- Dial that tells the operator, outdoors and for decades, which of five positions a handwheel is in.
- It lies on a 120 mm flange around a 50 mm neck. Datum: their axis, with angles from the middle position.
- A 10 mm locking pin, 38 mm out, drops through it at −120, −60, 0, 60 and 120°. The end positions run on 2.5° outward. The flange below has 10.5 mm holes and takes the pin's load.
- The lifted pin passes 3.5 mm above the flange.
- Held by two M6 screws at ±155°, 38 mm out.
- Four screw heads, 13 mm in diameter, stand 1.5 mm above the flange on a 100 mm circle at 35, 135, 225 and 315°.
- One per product, 300 a year.

Paint or a printed label would fade, so the marks are cut into stainless 304. The laser that cuts the outline also engraves them, in the same setting.

At 1.5 mm the sheet is level with the screw heads and leaves 2 mm under the lifted pin. The pin holes are 12.5 mm wide, 1 mm a side wider than the flange's 10.5 mm, to keep the pin from bearing sideways on thin sheet. Holes of 11 mm, with 0.25 mm a side, would be too small: play of 0.25 mm at the neck and 0.3 mm at the screws lets the plate sit up to 0.76 mm off at the 0° hole. The end holes are short arcs of the same width, like those below. The centre hole is 50.5 mm, the screw heads pass through 14 mm holes, and two 6.6 mm holes fix the plate.

Positions are counted, not lettered: one tick at the first and five at the last, so no language is needed. Each tick is 9 mm long, 0.6 wide and 0.3 deep, 1.6 mm from the next. They lie between 48 and 57 mm from the axis, outside the pin holes.

The model, in CadQuery:

```python
"""Index plate."""

import math
import cadquery as cq

TAPS = 5
STEP = 60
SWING = STEP * (TAPS - 1) / 2
STOP_TURN = SWING + 2  # the stops lie just past the end taps
CLEAR = {5: 5.5, 6: 6.6, 8: 9, 12: 13.5}  # clearance holes, ISO 273
FLANGE_D = 120
NECK_D = 50
COVER_PCD, COVER_ANGLES = 100, (35, 135, 225, 315)  # M8 from above into a pad on the cover; one is out of step, so that the head fits one way
COVER_SEAT_D = 14
INDEX_R = 38
INDEX_D = 10.5
PIN_ROOM = 2  # pin holes over the flange's: the plate can sit 0.76 off, and the pin must not bear on it
INDEX_T = 1.5
INDEX_END = STOP_TURN + 0.5  # the end holes run on past the stops, so that the lock drops in there
INDEX_ANGLES, INDEX_SCREW_ANGLES = [k * STEP - SWING for k in range(TAPS)], (-155, 155)
DIAL_PLAY, TICK_FROM, TICK_TO, TICK_W, TICK_DEPTH, TICK_PITCH = 0.5, 48, 57, 0.6, 0.3, 1.6  # ticks


def polar(radius, angle):
    return radius * math.cos(math.radians(angle)), radius * math.sin(math.radians(angle))


COVER_BOLTS = [polar(COVER_PCD / 2, a) for a in COVER_ANGLES]
END_ARCS = [(-INDEX_END, -SWING), (SWING, INDEX_END)]


def end_hole(start, end, d):
    inner, outer, middle = INDEX_R - d / 2, INDEX_R + d / 2, (start + end) / 2
    return (
        cq.Workplane("XY")
        .moveTo(*polar(inner, start))
        .threePointArc(polar(inner, middle), polar(inner, end))
        .tangentArcPoint(polar(outer, end), relative=False)
        .threePointArc(polar(outer, middle), polar(outer, start))
        .tangentArcPoint(polar(inner, start), relative=False)
        .close()
        .extrude(INDEX_T)
    )


plate = (
    cq.Workplane("XY")
    .circle(FLANGE_D / 2)
    .circle((NECK_D + DIAL_PLAY) / 2)
    .extrude(INDEX_T)
    .faces(">Z")
    .workplane(origin=(0, 0, INDEX_T))
    .pushPoints([polar(INDEX_R, a) for a in INDEX_ANGLES[1:-1]])
    .hole(INDEX_D + PIN_ROOM)
    .pushPoints([polar(INDEX_R, a) for a in INDEX_SCREW_ANGLES])
    .hole(CLEAR[6])
    .pushPoints(COVER_BOLTS)
    .hole(COVER_SEAT_D)
)
for start, end in END_ARCS:
    plate = plate.cut(end_hole(start, end, INDEX_D + PIN_ROOM))

# one at tap 1, five at tap 5
for n, a in enumerate(INDEX_ANGLES):
    ticks = (
        cq.Workplane("XY", origin=(0, 0, INDEX_T))
        .transformed(rotate=(0, 0, a))
        .pushPoints([((TICK_FROM + TICK_TO) / 2, (k - n / 2) * TICK_PITCH) for k in range(n + 1)])
        .rect(TICK_TO - TICK_FROM, TICK_W)
        .extrude(-TICK_DEPTH)
    )
    plate = plate.cut(ticks)

result = plate
```
